A toy's tray is raised by an upright screw that turns at about 640 rpm under 1.1 N and must bear a 50 N push when it stands still. Heights are from the top of the steel thrust washer (3.2 mm bore, 7 mm across) on which it stands: below is a 3.1 mm bore 4.2 mm deep; a gear with an 8.1 mm bore turns on the screw from 1 to 2.4; a ratchet slides above it to 6, with a pocket 8.2 mm round, 4.4 across flats and 2.6 deep, and a 6.2 mm hole through its web; a spring follows, held at 14 by a DIN 6799 clip of size 4; a nut for a right-handed 6 mm trapezoid thread with 2 mm lead, 4 mm root and flanks of 15 degrees travels between 32 and 101; and a 3.7 mm seat lies from 101.2 to 103.7. The yearly need is 50,000, and the price has no room for cut threads.

Moulding the thread saves cutting it, but a full thread from a two-part mould would have the seam and its flash across every turn, where the nut runs. Two flats 4.2 mm apart run up the screw instead. The mould parts through them and opens straight, and the same flats drive the ratchet. The 4 mm core stays whole, so 50 N presses it with only 4 MPa. Its slenderness is the real risk: the push has to be tested with the nut at the top.

Acetal gives low friction on the nut and washer. A 10 mm collar, 1 mm thick, stands on the washer, with a 3 mm foot below it for centring. Above it an 8 mm hub carries the gear, then continues with flats into the ratchet's pocket.

A groove with a 4 mm core takes the clip. The thread starts well below the nut's lowest place, and a 3.5 mm journal ends the screw in the top seat.

CAD program (FreeCAD, mm):

```python
"""Lead screw, upright on the z axis. The top of the thrust washer is at z = 34.1."""

import math

import FreeCAD as App
import Part
from FreeCAD import Vector

LEAD_IN = 0.3
RUN = 0.2
LIFT_CASE_Z = 30
LEAD, THREAD_D, THREAD_ROOT_D, THREAD_FLATS, THREAD_ZS, FLANK = 2, 6, 4, 4.2, (55, 135.1), 15
FOOT_D = 3
JOURNAL_D = 3.5
SCREW_TOP_Z = 139
COLLAR_D = 10
COLLAR_ZS = (34.1, 35.1)
CLUTCH_Z, CLUTCH_HUB_D, CLUTCH_HUB_H = 36.5, 8, 2.2  # the gear turns on this hub, and the ratchet slides on its flats
RATCHET_H = 3.6
SPRING_FITTED = 8
CLIP_Z, CLIP_T = CLUTCH_Z + RATCHET_H + SPRING_FITTED, 0.7
Z = Vector(0, 0, 1)


def lean(length, angle):
    return length * math.tan(math.radians(angle))


def block(xs, ys, zs):
    return Part.makeBox(xs[1] - xs[0], ys[1] - ys[0], zs[1] - zs[0], Vector(xs[0], ys[0], zs[0]))


def thread_turn(width, r0, r1, z):
    """One right-handed turn of a trapezoid ridge that begins on +x at z; width(r) is its size along the axis."""
    corners = [Vector(r, 0, z + s * width(r) / 2) for r, s in ((r0, -1), (r1, -1), (r1, 1), (r0, 1))]
    section = Part.makePolygon(corners + corners[:1])
    helix = Part.makeHelix(LEAD, LEAD, r0).translated(Vector(0, 0, z))
    sweep = Part.BRepOffsetAPI.MakePipeShell(Part.Wire(helix))
    sweep.setBiNormalMode(Z)
    sweep.add(section)
    sweep.build()
    sweep.makeSolid()
    return sweep.shape()


def groove_width(r):
    return LEAD / 2 + 2 * lean(r - (THREAD_D + THREAD_ROOT_D) / 4, FLANK)


foot_z = LIFT_CASE_Z + 0.4
hub_top_z = CLUTCH_Z + CLUTCH_HUB_H
profile = [Vector(r, 0, z) for r, z in (
    (0, foot_z),
    (FOOT_D / 2 - 0.3, foot_z),
    (FOOT_D / 2, foot_z + 0.3),
    (FOOT_D / 2, COLLAR_ZS[0]),
    (COLLAR_D / 2, COLLAR_ZS[0]),
    (COLLAR_D / 2, COLLAR_ZS[1]),
    (CLUTCH_HUB_D / 2, COLLAR_ZS[1]),
    (CLUTCH_HUB_D / 2, hub_top_z - LEAD_IN),
    (CLUTCH_HUB_D / 2 - LEAD_IN, hub_top_z),
    (THREAD_D / 2, hub_top_z),
    (THREAD_D / 2, CLIP_Z - RUN),  # groove for a DIN 6799 clip, size 4
    (2, CLIP_Z - RUN),
    (2, CLIP_Z + CLIP_T),
    (THREAD_D / 2, CLIP_Z + CLIP_T),
    (THREAD_D / 2, THREAD_ZS[1]),
    (JOURNAL_D / 2, THREAD_ZS[1]),
    (JOURNAL_D / 2, SCREW_TOP_Z - 0.3),
    (JOURNAL_D / 2 - 0.3, SCREW_TOP_Z),
    (0, SCREW_TOP_Z),
)]
part = Part.Face(Part.makePolygon(profile + profile[:1])).revolve(Vector(0, 0, 0), Z, 360)

# the flats drive the ratchet and let the thread leave its mould
for xs in ((-6, -THREAD_FLATS / 2), (THREAD_FLATS / 2, 6)):
    part = part.cut(block(xs, (-6, 6), (CLUTCH_Z, SCREW_TOP_Z + 1)))

# the thread ends on a whole tooth
part = part.cut(block((-5, 5), (-5, -JOURNAL_D / 2 - 0.05), (THREAD_ZS[1] - 0.6, THREAD_ZS[1])))
turn = thread_turn(groove_width, THREAD_ROOT_D / 2, THREAD_D / 2 + 0.2, THREAD_ZS[0])
part = part.cut([turn.translated(Vector(0, 0, z)) for z in range(0, int(THREAD_ZS[1]) - THREAD_ZS[0] + 1, LEAD)])

result = part
Part.show(result)
```
